Two servo motors together turn a robot's swing axis through one idler gear, and this part carries all three. Take the idler's axis as datum. The motors stand 114 mm either side of it on x; each has a 174 mm square flange, a 114.3 mm pilot, four M12 screws on a 141.4 mm square and 106 N·m at peak. The idler turns on a 30 mm stud that hangs below and takes 6.3 kN sideways, 58 mm under the part. The casting beneath offers ground 28 mm bosses: eight with M10 threads at x ±70 and ±145, y ±105, and two with 12 mm dowel holes at (−108, −105) and (108, 105). Between them a gasket reaching x ±192, y ±108 seals a grease chamber that needs filling and venting. We build 100 a year.

Gear centres are what matter here, so both motor pilots and the stud's bore are machined in one clamping. The blank is flame-cut from 35 mm S235, 410 × 240 mm, which covers the gasket and leaves 9.5 mm of metal outside the screw holes. Both faces are milled, down to 30 mm: the motors stand square and seal on the upper one, and the lower one lies on the ground bosses.

The thickness serves twice. M12 threads go 20 mm deep without breaking into the grease, and the stud gets a long seat. About the middle of that seat the sideways load makes 6.3 kN × 72 mm = 454 N·m; on about 28 mm of effective bore that is roughly 120 MPa at the ends, even with no help from the stud's clamped face.

The eight plate screws lie at y ±105, so their 16 mm heads clear the motor flanges by 10 mm and a motor comes off without disturbing the plate. Two reamed 12 mm holes fix the idler's distance from the gear that it drives. Two M10 threads at y ±60 open into the chamber, one for grease and one for air.

The model, in CadQuery:

```python
"""J1 motor plate."""

import cadquery as cq

PITCH = {3: 0.5, 4: 0.7, 5: 0.8, 6: 1, 8: 1.25, 10: 1.5, 12: 1.75, 14: 2, 16: 2, 20: 2.5, 24: 3, 36: 4}
CLEAR = {3: 3.4, 4: 4.5, 5: 5.5, 6: 6.6, 8: 9, 10: 11, 12: 13.5, 14: 15.5, 16: 17.5, 20: 22}
LEAD_IN = 1
DOWEL = (12, 40)
MOTOR_PILOT = 114.3
MOTOR_HOLES = 141.4
SHAFT = 30
MODULE = 3
PINION = 24
WHEEL = 52
MESH = MODULE * (PINION + WHEEL) / 2
MOTOR_PLATE = 30
J1_PLATE, J1_PLATE_HOLES, J1_PLATE_DOWELS = (410, 240), [(x, y) for x in (-145, -70, 70, 145) for y in (-105, 105)], [(-108, -105), (108, 105)]


def corners(x, y=None):
    return [(sx * x / 2, sy * (y or x) / 2) for sx in (-1, 1) for sy in (-1, 1)]


def tapped(d, depth):
    """A blind thread below z = 0, with its core hole three pitches deeper."""
    core, floor = (d - PITCH[d]) / 2, -depth - 3 * PITCH[d]
    return (
        cq.Workplane("XZ")
        .polyline([(0, 0), (0, floor - 0.6 * core), (core, floor), (core, -depth), (d / 2, -depth), (d / 2, 0)])
        .close()
        .revolve(360, (0, 0), (0, 1))
    )


PAIR = [(-MESH, 0), (MESH, 0)]

plate = (
    cq.Workplane("XY")
    .box(*J1_PLATE, MOTOR_PLATE, centered=(True, True, False))
    .edges("|Z")
    .fillet(60)
    .faces(">Z")
    .workplane(origin=(0, 0, MOTOR_PLATE))
    .pushPoints(PAIR)
    .cskHole(MOTOR_PILOT, MOTOR_PILOT + 2 * LEAD_IN, 90)
    .pushPoints([(0, 0)])
    .cskHole(SHAFT, SHAFT + 2 * LEAD_IN, 90)
    .pushPoints(J1_PLATE_HOLES)
    .hole(CLEAR[10])
    .pushPoints(J1_PLATE_DOWELS)
    .hole(DOWEL[0])
    .pushPoints([(0, -60), (0, 60)])
    .hole(10)
)

motor_thread = tapped(12, 20)
for x, y in PAIR:
    for u, v in corners(MOTOR_HOLES):
        plate = plate.cut(motor_thread.translate((x + u, y + v, MOTOR_PLATE)))

result = plate
```
